Job: one half of a small shell that guards the strain gauges on a moving link and holds their cable. Datum: the middle of the link, with x across it, y along it, and z from its mid-plane.

- The link's waist is 12 mm wide and 3 mm thick, and flat for 13 mm along y. The gauge covers 7 × 8.4 mm of the face, with its wires leaving toward +x.
- The other half closes on this one at z 0. Three 1.6 mm thread-forming screws come through it at (−9.3, 0) and (14, ±4.9), and reach 2.2 mm past z 0 into this half. Its holes there are 4.7 mm wide and 0.9 mm deep.
- The cable is 3.5 mm thick, lies on the x axis at z 0 and must not pull on the gauge.
- Crank parts pass close by, so nothing may stand more than 3.6 mm from the mid-plane.

Indoor use; twenty a year.

Thin walls, small bosses and no load but the cable's tug: I sinter it in PA12, without tooling.

The shell is 3.2 mm deep from the mid-plane and drops over the waist with 0.1 mm to spare on each side. A hollow over the gauge leaves a 0.9 mm roof, so nothing presses on the foil.

The screws need more grip than thin ears give. The ears are 2.2 mm thick, and at each screw a 4 mm pillar stands 0.9 mm into the other half. Together they give 3.1 mm of thread in a 1.3 mm hole. The pillars stand 0.35 mm clear all round in the other half's holes, so it is the waist and the screws that locate the halves.

A half-round sleeve, 5 mm across, runs out along the cable to x 21. Its bore is 3.3 mm, so closing the shell squeezes the 3.5 mm cable and takes the strain off the wires. Being round, the sleeve has no corner to catch when the link twists.

The model, in build123d:

```python
"""Gauge cover base."""

import math
from build123d import *

WAIST_W = 12
WAIST_T = 3
COVER_T, COVER_EARS, COVER_SCREWS = 3.2, {1: 1.8, -1: 2.2}, [(-9.3, 0), (14, 4.9), (14, -4.9)]  # it clears the stops and the crank pulley with the link twisted as far as it goes
COVER_TAIL_D = 5
COVER_BOSS = 0.9  # the base's screw bosses reach into the lid
GAUGE_LEAD = 3.5


def polar(radius, degrees, about=(0, 0)):
    return about[0] + radius * math.cos(math.radians(degrees)), about[1] + radius * math.sin(math.radians(degrees))


def runs(rings):
    """The straight runs from each ring to the next: start, end and heading."""
    found = []
    for (x0, y0, r0), (x1, y1, r1) in zip(rings, rings[1:] + rings[:1]):
        heading = math.degrees(math.atan2(y1 - y0, x1 - x0) - math.asin((r1 - r0) / math.hypot(x1 - x0, y1 - y0)))
        found.append((polar(r0, heading - 90, (x0, y0)), polar(r1, heading - 90, (x1, y1)), heading))
    return found


def wrap_angle(radius, arrives, leaves):
    return (leaves - arrives) % 360 if radius > 0 else -((arrives - leaves) % 360)


def outline(rings):
    """The face inside a line drawn taut round the rings; a radius of 0 is a corner."""
    straight, edges = runs(rings), []
    for k, (x, y, r) in enumerate(rings):
        (_, arrival, arrives), (start, end, leaves) = straight[k - 1], straight[k]
        if r:
            edges.append(Edge.make_three_point_arc(arrival, polar(r, arrives - 90 + wrap_angle(r, arrives, leaves) / 2, (x, y)), start))
        edges.append(Edge.make_line(start, end))
    return Face(Wire(edges))


def rounded(corners):
    """A polygon whose corners are (x, y) or (x, y, radius)."""
    rings = []
    for k, corner in enumerate(corners):
        here, radius = Vector(corner[:2]), corner[2] if len(corner) > 2 else 0
        back, on = ((Vector(other[:2]) - here).normalized() for other in (corners[k - 1], corners[(k + 1) % len(corners)]))
        turn = on.cross(back).Z
        centre = here + (back + on) * (radius / abs(turn)) if radius else here
        rings.append((centre.X, centre.Y, math.copysign(radius, turn)))
    return outline(rings)


def block(x0, x1, y0, y1, radius=0):
    return rounded([(x0, y0, radius), (x1, y0, radius), (x1, y1, radius), (x0, y1, radius)])


def disc(diameter, at=(0, 0)):
    return Pos(*at) * Face(Wire.make_circle(diameter / 2))


def slot(a, b, width):
    return outline([(*a, width / 2), (*b, width / 2)])


ALONG_X = Plane.YZ  # sketches are (y, z)


def pad(face, start, end, on=Plane.XY, mode=Mode.ADD):
    extrude(on.offset(start) * face, amount=end - start, dir=on.z_dir, mode=mode)


def pocket(face, start, end, on=Plane.XY):
    pad(face, start, end, on, Mode.SUBTRACT)


def posts(points, diameter, start, end, on=Plane.XY, mode=Mode.ADD):
    extrude([on.offset(start) * disc(diameter, at) for at in points], amount=end - start, dir=on.z_dir, mode=mode)


def holes(points, diameter, start, end, on=Plane.XY):
    posts(points, diameter, start, end, on, Mode.SUBTRACT)


way = -1
screw_hole = 1.3

with BuildPart() as cover:
    pad(block(-7.2, 8, -5.5, 5.5, 1), 0, way * COVER_T)
    pad(disc(COVER_TAIL_D) & block(-COVER_T, COVER_T, 0, way * COVER_T), 7, 21, ALONG_X)
    pad(slot(COVER_SCREWS[0], (-6, 0), 4.6), 0, way * COVER_EARS[way])
    pad(slot(*COVER_SCREWS[1:], 4.6), 0, way * COVER_EARS[way])
    pocket(block(-WAIST_W / 2 - 0.1, WAIST_W / 2 + 0.1, -6, 6), 0, way * WAIST_T / 2)
    pocket(block(-5, 7, -4.4, 4.4), 0, way * (COVER_T - 0.9))
    if way > 0:
        holes(COVER_SCREWS, 4.7, 0, COVER_BOSS)
    else:
        posts(COVER_SCREWS, 4, 0, COVER_BOSS)
    holes([(0, 0)], GAUGE_LEAD - 0.2, 6, 21, ALONG_X)
    holes(COVER_SCREWS, screw_hole, -COVER_T, COVER_T)

result = cover.part
```
